- Bright-rimmed sound port in the front of a talking robot, one before each of its four microphones. Guests see it from close by.
- Datum: outer surface of the face; depths run inward.
- The face is 3 mm thick, with a round hole of 8.2 mm. The holes stand 34.5 mm apart.
- Behind it a soft silicone boot, 9 mm outside and 5.8 mm inside, presses against the wall at 3 mm depth. Sound must not leak past it.
- The port carries a self-adhesive dust mesh, 5.8 mm across and 0.2 mm thick, put in from behind.
- Touched, and wiped with a damp cloth; no other load.
- 400 a year.

A small round part that has to look like metal is best turned from bar. Aluminium 6061-T6 cuts brightly and stands wiping with a damp cloth.

The shank is 8 mm across and 3 mm long. It drops into the hole with 0.1 mm around it and ends level with the inside of the wall, so the boot presses on ring and wall together and closes the gap between them. The rim is 11 mm across and stands 0.8 mm proud, which hides the hole's edge. The boot also pushes the ring outward, and the loose shank can't hold it: a thin film of glue under the rim fixes it to the face, and must set before the microphones go in.

The sound passage is 5 mm and opens to 6.4 mm at the front. From behind, a 6 mm counterbore runs up to 0.5 mm below the face. The mesh goes in there and sticks to the step around the passage, 1.3 mm behind the front of the rim. The shank keeps a 1 mm wall around the counterbore.

The part in FreeCAD (millimetres):

```python
"""Microphone ring."""

import FreeCAD as App
import Part
from FreeCAD import Vector

WALL = 3
RING_D = 11
RING_SHANK = 8
RING_BORE = 5
RING_RIM = 0.8
RING_MOUTH = 0.7
MESH_D = 6
MESH_SUNK = 0.5
BREAK = 0.3


def turned(*points):
    """A solid of revolution about z from its outline of (radius, z)."""
    outline = [Vector(r, 0, z) for r, z in points]
    face = Part.Face(Part.makePolygon(outline + outline[:1]))
    return face.revolve(Vector(0, 0, 0), Vector(0, 0, 1), 360)


bore, rim, shank = RING_BORE / 2, RING_D / 2, RING_SHANK / 2

result = turned((MESH_D / 2, -WALL), (shank - BREAK, -WALL), (shank, BREAK - WALL), (shank, 0), (rim, 0), (rim, RING_RIM - BREAK), (rim - BREAK, RING_RIM),
                (bore + RING_MOUTH, RING_RIM), (bore, RING_RIM - RING_MOUTH), (bore, -MESH_SUNK), (MESH_D / 2, -MESH_SUNK))
Part.show(result)
```
